- Carries a drill press table on its column: slides, swings, and is locked by hand.
- Datum: the crossing of the column's axis and the horizontal tilt axis.
- Column 72.95 mm; 490 mm free between its end rings, 385 mm of travel wanted.
- Rack, 16 × 8 mm, against the column on the crank's side; it swings along.
- Gear, 40.1 mm outside, 16 wide, on a 12 mm pin parallel to the tilt axis, 60.6 mm toward the crank and 17.1 down.
- Worm, pointing at the column, 13 mm up: thread 28 mm across, from 48.6 to 72.6 mm out; then a 13.95 mm shaft to the crank's hub at 90 mm. The load pushes it outward.
- Table arm: 86 mm disc at 74 mm, with a recess 25 × 4.5 mm and an M16 bolt reaching 16 mm past its face.
- Lock screw M10, crosswise, 54 mm behind the column's axis.
- Load: 1,200 N down, 204.5 mm out.
- Chips, cutting fluid; 5,000 a year.

Column, gear, worm and tilt joint all meet in this piece, and an iron casting gives their walls and bosses in one go. A single core forms the bore's relief, the rooms for gear and worm, and the hollow behind the tilt face.

The sleeve is 105 mm high, all that 385 mm of travel leaves of the 490. It bears on a land of 15 mm near each end, so the load presses each with 1,200 × 204.5 / 87 = 2.8 kN. Between them the bore is cored out to 84 mm and needs no machining.

A 3 mm slit through the rear lug lets the M10 screw close the sleeve on the column. The rack runs in a broached groove with 0.3 mm at each side, so it follows every swing.

The worm's shaft has 17.4 mm of bearing, and a faced shoulder at its inner end takes the outward push. A 24.95 mm pilot centres the arm, and the M16 thread runs through 24 mm of solid iron.

CAD program (build123d, mm):

```python
"""Table bracket."""

import math
from build123d import *

COLUMN_D = 73
DRAFT = 2  # degrees
STOCK = 2  # on the faces of castings that are machined
BLEND = 3  # in the inside corners of castings
EDGE_BREAK = 0.4  # the chamfer on machined edges that a hand meets
PLAY = 0.05  # off the shaft, in a running fit
CLEAR = {3: 3.4, 4: 4.5, 5: 5.5, 6: 6.6, 8: 9, 10: 11, 16: 17}
RACK_W = 16
RACK_T = 8
RACK_BACK = COLUMN_D / 2 + 0.05
BRACKET_D, BRACKET_LOW, BRACKET_HIGH, BRACKET_CHAMFER = 97, -54.5, 50.5, 1.5
TILT_X, TILT_DISC_D, TILT_NECK_D, TILT_RIM = -74, 86, 80, 11
TILT_PILOT, TILT_PILOT_H, TILT_THREAD_L = 25, 4, 24  # the pilot is smaller than the bolt's washer, which so clamps solid iron
RACK_RIB_W, RACK_RIB_Y = 34, 51
RACK_WAY_W, RACK_WAY_Y = RACK_W + 0.6, RACK_BACK + RACK_T + 0.5
LIFT_MODULE, LIFT_TEETH, LIFT_GEAR_W, WORM_PD, WORM_L = 2, 18, 16, 24, 24
LIFT_HELIX = -math.asin(LIFT_MODULE / WORM_PD)  # 4.8 degrees, left-handed: the worm locks itself, and a clockwise crank lifts
LIFT_PD = LIFT_MODULE * LIFT_TEETH / math.cos(LIFT_HELIX)
WORM_Z, WORM_SHAFT, WORM_FACE, WORM_BOSS_D = 13, 14, 90, 57
WORM_THRUST_D = 21
GEAR_Y = -(RACK_BACK + RACK_T - LIFT_MODULE + LIFT_PD / 2)
GEAR_Z = WORM_Z - (LIFT_PD + WORM_PD) / 2
GEAR_PIN_D = 12
GEAR_BOX_W = 50
WORM_BOSS_ROOT, WORM_BOSS_Y, GEAR_BOX_R = 70, 25, 20
GEAR_ROOM, WORM_ROOM_D, TILT_ROOM_D, BORE_RELIEF_D, BORE_LAND = (22.5, 26, 18), 32, (56, 52), 84, (14.5, 22)  # the gear's room: outward, downward, corner
LOCK_X, LOCK_LUG_R, LOCK_LUG_HALF, LOCK_HALF, SLIT = 54, 20, 17.6, 16, 3
LOCK_SEAT_D = 17
CUT = Mode.SUBTRACT
X, Y, Z = Vector(1, 0, 0), Vector(0, 1, 0), Vector(0, 0, 1)


def tan(angle):
    return math.tan(math.radians(angle))


def outline(corners, plane=Plane.XY, grow=0):
    """A closed sketch through corners (u, v) or (u, v, radius), grown all round if asked."""
    points, ends = [Vector(c[0], c[1]) for c in corners], []
    for k, corner in enumerate(corners):
        p = points[k]
        a, b = (points[k - 1] - p).normalized(), (points[(k + 1) % len(points)] - p).normalized()
        if len(corner) == 2:
            ends.append((p, None, p))
        else:
            r, half = corner[2], math.acos(a.dot(b)) / 2
            ends.append((p + a * (r / math.tan(half)), p + (a + b).normalized() * (r / math.sin(half) - r), p + b * (r / math.tan(half))))
    with BuildSketch(plane) as sketch:
        with BuildLine():
            for (start, middle, end), following in zip(ends, ends[1:] + ends[:1]):
                if middle is not None:
                    ThreePointArc(start, middle, end)
                if (following[0] - end).length > 1e-5:
                    Line(end, following[0])
        make_face()
        if grow:
            offset(amount=grow, kind=Kind.INTERSECTION)
    return sketch.sketch


def oblong(u0, u1, v0, v1, r=0):
    return [(u, v, r) if r else (u, v) for u, v in ((u0, v0), (u1, v0), (u1, v1), (u0, v1))]


def prism(corners, plane, length, taper=0, mode=Mode.ADD, grow=0, both=False):
    """Extrudes an outline along its plane's normal, or against it if the length is negative."""
    return extrude(outline(corners, plane, grow), abs(length), dir=plane.z_dir * math.copysign(1, length), taper=taper, both=both, mode=mode)


def turned(profile, at=(0, 0, 0), way=Z, mode=Mode.ADD):
    """Revolves a profile of (r, z) or (r, z, radius) about an axis."""
    frame = Plane(origin=at, z_dir=way)
    return revolve(outline(profile, Plane(frame.origin, frame.x_dir, -frame.y_dir)), Axis(at, way), mode=mode)


def block(x0, x1, y0, y1, z0, z1, mode=Mode.ADD):
    with Locations(((x0 + x1) / 2, (y0 + y1) / 2, (z0 + z1) / 2)):
        Box(abs(x1 - x0), abs(y1 - y0), abs(z1 - z0), mode=mode)


def boss(at, way, d, length, taper=0, mode=Mode.ADD):
    turned([(0, 0), (d / 2, 0), (d / 2 - length * tan(taper), length), (0, length)], at, way, mode)


def bore(at, way, d, depth):
    boss(at, way, d, depth, mode=CUT)


def drafted(x0, x1, z0, z1):
    """Gives draft to the flat ends of a casting that is parted on y = 0."""
    prism(oblong(x0, x1, z0, z1), Plane.XZ, 100, 1.2, Mode.INTERSECT, both=True)


def creases(shape):
    """The edges at which two faces meet at more than 20 degrees."""
    sides = {}
    for face in shape.faces():
        for edge in face.edges():
            sides.setdefault(edge, []).append(face)
    normals = lambda edge: [face.normal_at(edge @ 0.5) for face in sides[edge]]
    return [edge for edge in sides if len(sides[edge]) == 2 and Vector.get_angle(*normals(edge)) > 20]


def blend(builder, radius=BLEND):
    """Fillets the edges along which the last feature meets the rest."""
    fillet(builder.edges(Select.NEW), radius)


def faces_in(shape, plane):
    return [face for face in shape.faces().filter_by(plane) if abs(plane.to_local_coords(face.center()).Z) < 1e-3]


def break_rims(builder, *planes):
    """Chamfers the outlines of the faces that are machined in these planes."""
    chamfer([edge for plane in planes for face in faces_in(builder.part, plane) for edge in face.outer_wire().edges()], EDGE_BREAK)


def clamp_lug(x, z, r, root):
    """A round-nosed lug that reaches from x = root round the screw at x, z; it is slit after casting."""
    nose = x + math.copysign(r, x - root)
    with BuildPart() as lug:
        prism([(root, z - r), (nose, z - r, r), (nose, z + r, r), (root, z + r)], Plane.XZ, LOCK_LUG_HALF, DRAFT, both=True)
        ends = lug.edges().group_by(Axis.Y)[0] + lug.edges().group_by(Axis.Y)[-1]
        fillet([edge for edge in ends if abs(edge.center().X - root) > 1], 2)
    return lug.part


def break_slit(builder, axis_x, r):
    """Chamfers both edges of a clamp's slit, along the sleeve of radius r and round the lug."""
    flanks = [face for side in (-1, 1) for face in faces_in(builder.part, Plane.XZ.offset(side * SLIT / 2))]
    chamfer([edge for face in flanks for edge in face.outer_wire().edges() if abs(edge.center().X - axis_x) > r - 0.1], EDGE_BREAK)


def clamp_holes(x, z, way):
    """Spot face, clearance hole and thread of a lock screw that goes in along way."""
    at = Vector(x, 0, z)
    bore(at - way * LOCK_HALF, -way, LOCK_SEAT_D, 40)
    bore(at, -way, CLEAR[10], LOCK_HALF)
    bore(at, way, 10, LOCK_LUG_HALF + 1)


def table_bracket_pattern():
    """Parted on y = 0."""
    r, low, high = BRACKET_D / 2, BRACKET_LOW - STOCK - 1, BRACKET_HIGH + STOCK + 1
    rim, face, nose = -TILT_X - TILT_RIM, STOCK + 1 - TILT_X, WORM_FACE + STOCK
    with BuildPart() as worm_box:
        prism(oblong(-GEAR_BOX_W / 2 - 1.5, GEAR_BOX_W / 2 + 1.5, BRACKET_LOW - 5, WORM_Z), Plane.XZ, WORM_FACE, 1.2)
        prism([(-WORM_BOSS_Y, BRACKET_LOW + 2), (2 - WORM_FACE, BRACKET_LOW + 5, GEAR_BOX_R), (2 - WORM_FACE, high), (-WORM_BOSS_Y, high)], Plane.YZ, GEAR_BOX_W, mode=Mode.INTERSECT, both=True)
        fillet([edge for edge in worm_box.edges() if abs(edge.center().X) > 20 and edge.center().Y < -30 and edge.center().Z < 0], 4)
        turned([(0, WORM_BOSS_Y), (WORM_BOSS_ROOT / 2, WORM_BOSS_Y), (WORM_BOSS_D / 2, nose, 4), (0, nose)], (0, 0, WORM_Z), -Y)
        blend(worm_box)
    with BuildPart() as pilot:
        turned([(0, face - 2), (TILT_PILOT, face - 2), (TILT_PILOT / 2 + STOCK, face + 0.5, 2), (TILT_PILOT / 2 + STOCK, face + 10), (0, face + 10)], way=-X)
        drafted(-face - TILT_PILOT_H, 0, low, high)
    with BuildSketch() as sleeve:
        with Locations(Rot(0, 0, 90)):
            Circle(r)
        Polygon(*oblong(-RACK_RIB_W / 2, RACK_RIB_W / 2, -RACK_RIB_Y, 0), align=None)
        fillet([corner for corner in sleeve.vertices() if corner.Y < 0], BLEND)
    with BuildPart() as casting:
        extrude(sleeve.sketch, 5 - low, both=True)
        add(worm_box.part)
        blend(casting, 2.5)
        turned([(0, 0), (TILT_NECK_D / 2, 0), (TILT_NECK_D / 2, rim - 1, BLEND), (TILT_DISC_D / 2, rim), (TILT_DISC_D / 2, face + 1), (0, face + 1)], way=-X)
        blend(casting)
        add(clamp_lug(LOCK_X, 0, LOCK_LUG_R, 35))
        blend(casting)
        drafted(-face, 100, low, high)
        add(pilot.part)
    return casting.part


def table_bracket_core(prints=0):
    """The bore with its relief, the hollow of the tilt boss, and the rooms of gear and worm."""
    r, low, high, thrust = COLUMN_D / 2 - STOCK, BRACKET_LOW, BRACKET_HIGH, WORM_L / 2 - GEAR_Y
    reach, relief, room, (land, ramp), (out, down, corner) = STOCK + 2 + prints, BORE_RELIEF_D / 2, WORM_ROOM_D / 2, BORE_LAND, GEAR_ROOM
    with BuildPart() as core:
        prism([(0, GEAR_Z - down), (GEAR_Y - out, GEAR_Z - down, corner), (GEAR_Y - out, WORM_Z - WORM_PD / 2 - LIFT_MODULE, 2 * BLEND), (0, WORM_Z)], Plane.YZ, LIFT_GEAR_W / 2 + 0.8, DRAFT, both=True)
        fillet([edge for edge in creases(core.part) if edge.center().Y < -1], 2)
        turned([(0, low - reach), (r, low - reach), (r, low + land), (relief, low + ramp, 5), (relief, high - ramp, 5), (r, high - land), (r, high + reach), (0, high + reach)])
        deep = TILT_PILOT_H - TILT_X - TILT_THREAD_L
        turned([(0, 0), (TILT_ROOM_D[0] / 2, 0), (TILT_ROOM_D[1] / 2, deep, 2 * BLEND), (0, deep)], way=-X)
        turned([(0, 0), (room, 0), (room, thrust + 2, 2), (WORM_THRUST_D / 2 + 0.3, thrust + 2, 2), (WORM_THRUST_D / 2 - 0.3, thrust - 1.5), (0, thrust - 1.5)], (0, 0, WORM_Z), -Y)
    return core.part


low, high, pilot = BRACKET_LOW, BRACKET_HIGH, (TILT_PILOT - PLAY) / 2
with BuildPart() as bracket:
    add(table_bracket_pattern())
    add(table_bracket_core(), mode=CUT)
    # both ends, the column's bore and the rack's way
    for z, way in ((low, Z), (high, -Z)):
        bore((0, 0, z), -way, 120, 5)
        boss((0, 0, z), way, COLUMN_D + 2 * BRACKET_CHAMFER, BRACKET_CHAMFER + 0.2, 45, CUT)
    bore((0, 0, low), Z, COLUMN_D, high - low)
    block(-RACK_WAY_W / 2, RACK_WAY_W / 2, -RACK_WAY_Y, 0, low, high, CUT)
    # tilt face, pilot and the bolt's thread
    turned([(0, TILT_PILOT_H), (pilot - 0.5, TILT_PILOT_H), (pilot, TILT_PILOT_H - 0.5), (pilot, 0), (50, 0), (50, 10), (0, 10)], (TILT_X, 0, 0), -X, CUT)
    bore((TILT_X - TILT_PILOT_H, 0, 0), X, 16, TILT_THREAD_L)
    # the worm's bearing with its two thrust faces, and the gear's pin
    bore((0, -WORM_FACE, WORM_Z), -Y, WORM_BOSS_D + 4, STOCK)
    bore((0, GEAR_Y - WORM_L / 2, WORM_Z), Y, WORM_THRUST_D + 1, 2)
    bore((0, 0, WORM_Z), -Y, WORM_SHAFT, WORM_FACE)
    bore((-GEAR_BOX_W, GEAR_Y, GEAR_Z), X, GEAR_PIN_D, 2 * GEAR_BOX_W)
    break_rims(bracket, Plane.XY.offset(low), Plane.XY.offset(high), Plane.YZ.offset(TILT_X), Plane.XZ.offset(WORM_FACE))
    # the clamp
    block(30, LOCK_X + LOCK_LUG_R + 1, -SLIT / 2, SLIT / 2, low, high, CUT)
    break_slit(bracket, 0, BRACKET_D / 2)
    clamp_holes(LOCK_X, 0, -Y)

result = bracket.part
```
